The outer cover of an exoskeleton's thigh needs its lid: it keeps hands and clothing off the drives and takes knocks from door frames. Origin at the knee, y up to the hip, z outward from the thigh's inner face.

It continues the outline of a rim whose edge is at z = 78: radius 100 round the knee, 1,200 at the waist, 400 at the flanks (half width 96), and 78 round a centre at y = 443. The rim stops at y = 395. Keep a 3 mm seam. Four tabs on the rim offer M3 threads at z = 85.5, facing sideways: two at y = 337, two 9° above the knee.

Inside, the structure reaches z = 90 within 72 mm of the centreline. The hip drive, radius 60, reaches z = 83, its centre anywhere from y = 435 to 495. Stay below z = 120. Two a year, one for each leg; our printers stop at 400 mm.

The outline is 621 mm long, too much for the printers, and two lids don't justify a mould. ABS sheet drawn over one raised tool does the job, and ABS takes knocks well. The outline is symmetric, so one tool serves both legs.

Forming asks for draft and no undercuts. The skirt leans in by 3°, starts at z = 81 to leave the seam, and is 11 mm high. A shallow bevel then rises 7 mm over 26 mm to a flat top at z = 99. With a 2.8 mm wall the inside of the flat is at 96.2, 6 mm above the structure; under the bevel about 3 mm remain at the waist, where the outline is only 88 mm from the centreline. The bevel also stiffens the large flat face.

Above y = 395 there is no rim, and the hip drive moves with the leg's length. There the router trims the skirt back to z = 86, so its edge passes 3 mm over the drive at every setting.

Four 3.4 mm holes for the tabs' screws are drilled in a jig, square to the leaning skirt.

The part in FreeCAD (millimetres):

```python
"""Pod lid."""

import math
import FreeCAD as App
import Part
from FreeCAD import Vector

CLEAR = {3: 3.4, 4: 4.5, 5: 5.5, 6: 6.6, 8: 9}
POD_TOP_R, POD_SIDE_R, POD_WAIST_R, POD_KNEE_R, POD_HALF = 78, 400, 1200, 100, 96
POD_TOP_Y, POD_DRAFT = 443, 3  # centre of the upper end
RIM_TOP = 395
RIM_DEPTH = 78
SEAM = 3
LID_SKIRT, LID_CROWN, LID_BEVEL, LID_WALL = 11, 7, 26, 2.8
LID_RELIEF = 5  # beyond the rim the skirt is this much shorter, and clears the hip drive at all thigh lengths
LID_FLAT = 40  # this far in from the outline the crown is flat
LID_BASE = RIM_DEPTH + SEAM
TAB_Y, TAB_ANGLE, TAB_SCREW_Z = 337, 9, 85.5  # upper tabs by height, lower ones by angle above the knee

X, Y, Z = Vector(1, 0, 0), Vector(0, 1, 0), Vector(0, 0, 1)


def unit(v):
    return Vector(v).normalize()


def left(p):
    return Vector(-p.x, p.y, p.z)


def degrees_between(u, v):
    return math.degrees(u.getAngle(v))


# Centres of the outline's arcs; the knee's is the origin
top = Vector(0, POD_TOP_Y, 0)
flank = Vector(POD_HALF - POD_SIDE_R, POD_TOP_Y - math.sqrt((POD_SIDE_R - POD_TOP_R) ** 2 - (POD_SIDE_R - POD_HALF) ** 2), 0)
near, far = POD_WAIST_R + POD_KNEE_R, POD_WAIST_R + POD_SIDE_R
swing = math.degrees(math.acos((near ** 2 + flank.Length ** 2 - far ** 2) / (2 * near * flank.Length)))
waist = App.Rotation(Z, -swing).multVec(unit(flank)) * near


def pod_joints(inset):
    """Where the arcs meet on the right: hip to flank, flank to waist, waist to knee."""
    a = top + unit(top - flank) * (POD_TOP_R - inset)
    b = flank + unit(waist - flank) * (POD_SIDE_R - inset)
    c = unit(waist) * (POD_KNEE_R - inset)
    return a, b, c


def pod_outline(inset, z):
    """Tangent arcs: round the hip, along the flank, in at the waist, round the knee."""
    a, b, c = pod_joints(inset)
    ab = flank + unit((a - flank) + (b - flank)) * (POD_SIDE_R - inset)
    bc = waist + unit((b - waist) + (c - waist)) * (POD_WAIST_R + inset)
    points = [a, Vector(0, POD_TOP_Y + POD_TOP_R - inset, 0), left(a), left(ab), left(b), left(bc), left(c),
              Vector(0, inset - POD_KNEE_R, 0), c, bc, b, ab, a]
    arcs = [Part.Arc(*points[i:i + 3]).toShape() for i in range(0, 12, 2)]
    return Part.Wire(arcs).translated(Vector(0, 0, z))


def drafted(height):
    return height * math.tan(math.radians(POD_DRAFT))


def rounding(before, corner, after, radius):
    """Start, middle and end of the arc that rounds a corner."""
    u, v = unit(before - corner), unit(after - corner)
    half = u.getAngle(v) / 2
    reach = radius / math.tan(half)
    return corner + u * reach, corner + unit(u + v) * (radius / math.sin(half) - radius), corner + v * reach


def lid_profile(wall):
    """The lid's outside (wall 0) or its inside, with x as the distance in from the outline."""
    bevel = math.atan2(LID_CROWN, LID_BEVEL)
    shoulder_z = LID_BASE + LID_SKIRT - wall * math.tan(math.pi / 4 - bevel / 2)
    crown_z = LID_BASE + LID_SKIRT + LID_CROWN - wall
    base = Vector(wall, 0, LID_BASE)
    shoulder = Vector(wall + drafted(shoulder_z - LID_BASE), 0, shoulder_z)
    crown = Vector(shoulder.x + (crown_z - shoulder_z) / math.tan(bevel), 0, crown_z)
    end = Vector(LID_FLAT, 0, crown_z)
    lower = rounding(base, shoulder, crown, 4.5 - wall)
    upper = rounding(shoulder, crown, end, 60 - wall)
    return [
        Part.LineSegment(base, lower[0]).toShape(),
        Part.Arc(*lower).toShape(),
        Part.LineSegment(lower[2], upper[0]).toShape(),
        Part.Arc(*upper).toShape(),
        Part.LineSegment(upper[2], end).toShape(),
    ]


def lid_section(joint, inward):
    """The lid's wall, cut across the outline at a joint."""
    crown_z = LID_BASE + LID_SKIRT + LID_CROWN
    inner_end = Part.LineSegment(Vector(LID_FLAT, 0, crown_z), Vector(LID_FLAT, 0, crown_z - LID_WALL)).toShape()
    rim = Part.LineSegment(Vector(LID_WALL, 0, LID_BASE), Vector(0, 0, LID_BASE)).toShape()
    face = Part.Face(Part.Wire(lid_profile(0) + [inner_end] + lid_profile(LID_WALL)[::-1] + [rim]))
    turn = App.Rotation(Z, math.degrees(math.atan2(inward.y, inward.x)))
    return face.transformed(App.Placement(joint, turn).toMatrix())


def lid_body():
    """The wall revolved about the centre of each arc, and the flat crown between."""
    a, b, c = pod_joints(0)
    hip = lid_section(a, top - a).revolve(top, Z, degrees_between(a - top, left(a) - top))
    knee = lid_section(c, c * -1).revolve(Vector(0, 0, 0), Z * -1, 360 - degrees_between(c, left(c)))
    side = lid_section(b, flank - b)
    sides = [
        side.revolve(flank, Z, degrees_between(b - flank, a - flank)),
        side.revolve(waist, Z, degrees_between(b - waist, c - waist)),
    ]
    sides += [s.mirror(Vector(0, 0, 0), X) for s in sides]
    crown_z = LID_BASE + LID_SKIRT + LID_CROWN
    crown = Part.Face(pod_outline(LID_FLAT, crown_z - LID_WALL)).extrude(Vector(0, 0, LID_WALL))
    return crown.multiFuse([hip, knee] + sides).removeSplitter()


def tab_frame(y, angle, radius):
    return App.Placement(Vector(0, y, 0), App.Rotation(Z, angle)) * App.Placement(Vector(radius, 0, 0), App.Rotation())


TAB_FRAMES = [tab_frame(TAB_Y, 90 - 90 * k, POD_HALF) for k in (1, -1)]
TAB_FRAMES += [tab_frame(0, 90 - (90 - TAB_ANGLE) * k, POD_KNEE_R) for k in (1, -1)]
TAB_SCREW = App.Placement(Vector(-drafted(TAB_SCREW_Z - LID_BASE), 0, TAB_SCREW_Z), App.Rotation(Y, 90 - POD_DRAFT))


def make_pod_lid():
    # Vacuum-formed like the rim
    lid = lid_body()
    relief = Part.makeBox(
        2 * POD_KNEE_R, POD_TOP_Y + POD_TOP_R + 1 - RIM_TOP, LID_BASE + LID_RELIEF - RIM_DEPTH,
        Vector(-POD_KNEE_R, RIM_TOP, RIM_DEPTH))
    lid = lid.cut(relief)
    hole = Part.makeCylinder(CLEAR[3] / 2, 7, Vector(0, 0, -3.5))
    for frame in TAB_FRAMES:
        lid = lid.cut(hole.transformed((frame * TAB_SCREW).toMatrix()))
    return lid


result = make_pod_lid()
Part.show(result)
```
